We need the piece that holds two drive motors down on the underside of a toy robot's chassis. Measure from that underside, z toward the floor, x along the motors, with the origin midway between them.

- Motor axes: y = ±10, z = 10.4. Cans are 20.1 across the round, 15.1 across the flats (which face each other) and 25 long, centred on x = 0.
- End bosses: 6.15 on the shaft end, 10 on the other. The motor at y = +10 points its shaft to +x, the other to −x.
- Solder tags and a capacitor stand out from each can's outer flat, at y = ±17.55, so those sides stay open.
- The chassis cradles the cans up to z = 10.4, with end walls between x = 12.55 and 14.1.
- Two chassis posts with 1.3 holes end at x = ±8.6, y = 0, z = 15.9.
- Wheel axles end at x = ±15, y = 0, z = 21.

Each pinion pushes its motor sideways with about 1.6 N, and each motor gives off about 0.8 W. Indoor use, dust. Build 30,000 a year.

Two round cans and four bosses have to be gripped at once, so the cover is an ABS moulding that repeats their shape: two half-round bays with a low spine between them. It parts at the motor axes, and one core forms both bays and all the boss seats.

The bays clear the cans by 0.02 mm on the radius, and the seats clear the bosses by 0.05 mm on the diameter, so the pinions keep their mesh. The walls are about 1.4 mm thick, and the ends finish at x = ±14.1, short of the axle ends. The thinnest spots are beside the screw heads, where the 4.2 mm wells cut into the bays and leave about 0.6 mm over a length of some 2 mm.

The spine rests on the two posts at z = 15.9 and is 1.5 mm thick. Small 1.7 mm screws go through it, their heads in the valley between the bays, where they stand no higher than the cans. Four slots of 13.8 × 2 mm over the cans let the heat out.

CAD program (build123d, mm):

```python
"""Motor cover."""

from functools import cache
from math import sqrt
from build123d import *

CUT, KEEP = Mode.SUBTRACT, Mode.INTERSECT
DRAFT = 0.6
SMALL_SCREW = 1.7
CAN_D = 20.1
CAN_L = 25
NOSE_D = 6.15
TAIL_D = 10
MODULE = 0.5
Z_PINION = 8
Z_WHITE = 50
Z_STEP_SMALL = 10
SHIFT, CLOSE_UP = {Z_PINION: 0.3, Z_STEP_SMALL: 0.4}, 0.05   # small pinions mesh a little closer, as their bores' play opens them


def centres(a, b, module=MODULE):
    """Between a gear of a teeth and a larger one; b = 0 gives a rack's pitch line."""
    return module * ((a + b) / 2 + SHIFT.get(a, 0)) - (CLOSE_UP if a in SHIFT else 0)


AXLE_H = 21
MOTOR_Y = 10
MOTOR_H = AXLE_H - sqrt(centres(Z_PINION, Z_WHITE) ** 2 - MOTOR_Y ** 2)
COVER_X, COVER_Y, COVER_R, COVER_SCREW_X = 14, 17.4, 11.5, 8.6   # motor cover
VALLEY_H, SPINE_H = 17.4, 15.9
VENT, VENT_Y = (13.8, 2), 3


def outline(*corners):
    """A polygon; a third number rounds that corner."""
    turning = sum(a[0] * b[1] - a[1] * b[0] for a, b in zip(corners, corners[1:] + corners[:1]))
    with BuildSketch() as sketch:
        Polygon(*[c[:2] for c in corners][::1 if turning > 0 else -1], align=None)
        for x, y, radius in (c for c in corners if len(c) == 3):
            fillet(sketch.vertices().sort_by_distance((x, y, 0))[0], radius)
    return sketch.sketch


def oblong(x0, x1, y0, y1):
    return outline((x0, y0), (x1, y0), (x1, y1), (x0, y1))


def disc(x, y, d):
    with BuildSketch() as sketch:
        with Locations((x, y)):
            Circle(d / 2)
    return sketch.sketch


def slot(x, y, length, width, angle=0):
    with BuildSketch() as sketch:
        with Locations((x, y)):
            SlotOverall(length, width, rotation=angle)
    return sketch.sketch


def prism(sketch, z0, z1, draft=DRAFT, edge=0):
    """A sketch drawn from z0 to z1, narrowing by the draft as it goes; edge rounds the far end."""
    with BuildPart() as part:
        extrude(sketch, abs(z1 - z0), taper=draft)
        if edge:
            fillet(part.faces().sort_by(Axis.Z)[-1].edges(), edge)
    return (part.part if z1 > z0 else part.part.mirror(Plane.XY)).moved(Pos(0, 0, z0))


def pad(sketch, z0, z1, draft=DRAFT, edge=0):
    add(prism(sketch, z0, z1, draft, edge))


def pocket(sketch, z0, z1, draft=DRAFT, edge=0):
    add(prism(sketch, z0, z1, draft, edge), mode=CUT)


def across(y, z, d, x0, x1):
    """A cylinder along x."""
    return Solid.make_cylinder(d / 2, abs(x1 - x0), Plane((min(x0, x1), y, z), z_dir=(1, 0, 0)))


def motor_seats(level):
    """The bosses of both drive motors, which point opposite ways."""
    inner = CAN_L / 2 - 1
    return [across(side * MOTOR_Y, level, d + 0.05, way * inner, way * (COVER_X + 1))
            for side in (1, -1) for way, d in ((side, NOSE_D), (-side, TAIL_D))]


def bays(radius, valley):
    """Both rounded bays and the strip between them, right across the cover."""
    with BuildPart() as part:
        add([across(side * MOTOR_Y, MOTOR_H, 2 * radius, -COVER_X - 1, COVER_X + 1) for side in (1, -1)])
        pad(oblong(-COVER_X - 1, COVER_X + 1, -MOTOR_Y, MOTOR_Y), MOTOR_H - 1, valley, 0)
        for side in (1, -1):
            pad(oblong(-COVER_X - 1, COVER_X + 1, side * MOTOR_Y, side * 2.2 * MOTOR_Y), MOTOR_H - 1, MOTOR_H + 5, 0)
    return part.part


def motor_cover_room():
    return bays(CAN_D / 2 + 0.02, SPINE_H) & prism(oblong(-CAN_L / 2 - 0.2, CAN_L / 2 + 0.2, -20, 20), MOTOR_H, 25)


@cache
def make_motor_cover():
    with BuildPart() as part:
        pad(oblong(-COVER_X - 0.1, COVER_X + 0.1, -COVER_Y - 0.1, COVER_Y + 0.1), MOTOR_H, 25)
        add(bays(COVER_R, VALLEY_H), mode=KEEP)
        add([motor_cover_room(), *motor_seats(MOTOR_H)], mode=CUT)
        for side in (1, -1):
            pocket(oblong(side * (CAN_L / 2 - 0.3), side * 2 * COVER_X, -1.1, 1.1), 25, MOTOR_H - 1)
            # seam over the motor's front face
            seam = side * (CAN_L / 2 - 0.3)
            add((across(side * MOTOR_Y, MOTOR_H, 2 * COVER_R + 1, seam, seam + side * 3) - across(side * MOTOR_Y, MOTOR_H, 2 * COVER_R - 0.4, -20, 20))
                & prism(oblong(-20, 20, 0, side * 20), VALLEY_H - 1, 25, 0), mode=CUT)
            pocket(disc(side * COVER_SCREW_X, 0, 4.2), 25, VALLEY_H)
            pocket(disc(side * COVER_SCREW_X, 0, SMALL_SCREW + 0.2), VALLEY_H, SPINE_H - 1, 0)
            for y in (-VENT_Y, VENT_Y):
                pocket(slot(0, side * MOTOR_Y + y, *VENT), 25, SPINE_H, 0)
    return part.part


result = make_motor_cover()
```
